A shear's back stop must work so close to the cut that the descending blade pushes it down, so its arm is hinged under a sliding carriage and a spring lifts it again; this holder is the arm's body, 1,000 a year. From the hinge, a 4 mm pin in a fork 10.2 mm wide, the carriage's underside is 4.7 mm down, with a rest 5.5 mm down at 41.5 to 49.5 mm forward; two 8 mm rods, 42 mm apart and 13.5 mm down, carry the stop 102.5 mm forward and must be adjustable lengthwise to set zero. A 6 mm shoulder screw hangs from the carriage 28 mm forward, its 10 mm head 24.7 mm down, and a 10 mm spring on that head, fitted at 16.7 mm, pushes the holder up with about 26 N, while the blade dips the arm by up to 7.5 degrees, up to a hundred times a day.

Everything here hangs from one hinge, so the holder is a single piece of 6061-T6, milled from bar with its knuckle. The knuckle is 10 mm wide, a close fit in the 10.2 mm fork, and grips the hinge pin.

The body is 30 mm wide and 16 mm deep. Its flat top meets the carriage's rest, which sets the stop's height at every return. It ends only 5.5 mm behind the hinge, so that short tail can rise as the front dips.

At the front it widens to a 62 mm head for the rods. Their 8.1 mm holes are reamed in one set-up so that the rods stay parallel. An M5 set screw from each side, in about 6 mm of thread, locks each rod once zero is set.

The spring pushes up against a 2.5 mm roof inside a well open below. The shoulder screw stays upright while the holder tilts, so the well is 16 mm wide for a 10 mm spring, and the hole in its roof 8 mm for a 6 mm shoulder. At 7.5 degrees that leaves about 0.4 mm at the screw's head and 0.2 mm at the shoulder. On the same centre, the lower front edge of a 15 mm well runs 0.1 mm into the head, and a 7.6 mm hole touches the shoulder.

CAD program (CadQuery, mm):

```python
"""Rod holder. x is counted from the hinge, forward is -x; z is counted from the shear's underside, so the hinge lies at z = 52.5."""

import cadquery as cq

PRESS_LIGHT = 0.02
RAIL_W = 30
TAIL = 5.5
HINGE_Z = 52.5
HINGE_D = 4
KNUCKLE_W = 10
KNUCKLE_H = 10
HOLDER_Z, HOLDER_H, HEAD_X, HEAD_L, HEAD_W, HEAD_R = 47, 16, -58, 18, 62, 9.5
LIFT_X = -28
WELL_X, WELL_D, WELL_HOLE, WELL_ROOF = LIFT_X - 0.5, 16, 8, 2.5
ROD_Y = 21
ROD_HOLE = 8.1
ROD_Z = HOLDER_Z - HOLDER_H / 2
LOW = (True, True, False)
SIDES = (-1, 1)

bar = cq.Workplane("XY", origin=(HEAD_X, 0, HOLDER_Z - HOLDER_H)).box(
    TAIL - HEAD_X, RAIL_W, HOLDER_H, centered=(False, True, False)
)
knuckle = cq.Workplane("XY", origin=(0, 0, HOLDER_Z)).box(
    2 * TAIL, KNUCKLE_W, KNUCKLE_H, centered=LOW
)
hinge_hole = (
    cq.Workplane("XZ", origin=(0, 0, HINGE_Z))
    .circle((HINGE_D - PRESS_LIGHT) / 2)
    .extrude(KNUCKLE_W, both=True)
)
rod_holes = (
    cq.Workplane("YZ", origin=(HEAD_X, 0, ROD_Z))
    .pushPoints([(s * ROD_Y, 0) for s in SIDES])
    .circle(ROD_HOLE / 2)
    .extrude(HEAD_L, both=True)
)

holder = (
    cq.Workplane("XY", origin=(HEAD_X, 0, HOLDER_Z - HOLDER_H))
    .box(HEAD_L, HEAD_W, HOLDER_H, centered=LOW)
    .edges("|Z")
    .fillet(1)
    .union(bar)
    .edges("|Z")
    .filter(lambda e: e.Center().x < 0 and abs(e.Center().y) < ROD_Y)
    .fillet(HEAD_R)
    .union(knuckle)
    .cut(hinge_hole)
    .cut(rod_holes)
)
for s in SIDES:
    holder = holder.cut(
        cq.Workplane("XZ", origin=(HEAD_X, s * ROD_Y, ROD_Z))
        .circle(2.5)
        .extrude(-s * HOLDER_H)
    )
holder = (
    holder.faces("<Z")
    .workplane(origin=(WELL_X, 0, HOLDER_Z - HOLDER_H))
    .cboreHole(WELL_HOLE, WELL_D, HOLDER_H - WELL_ROOF)
)

result = holder
```
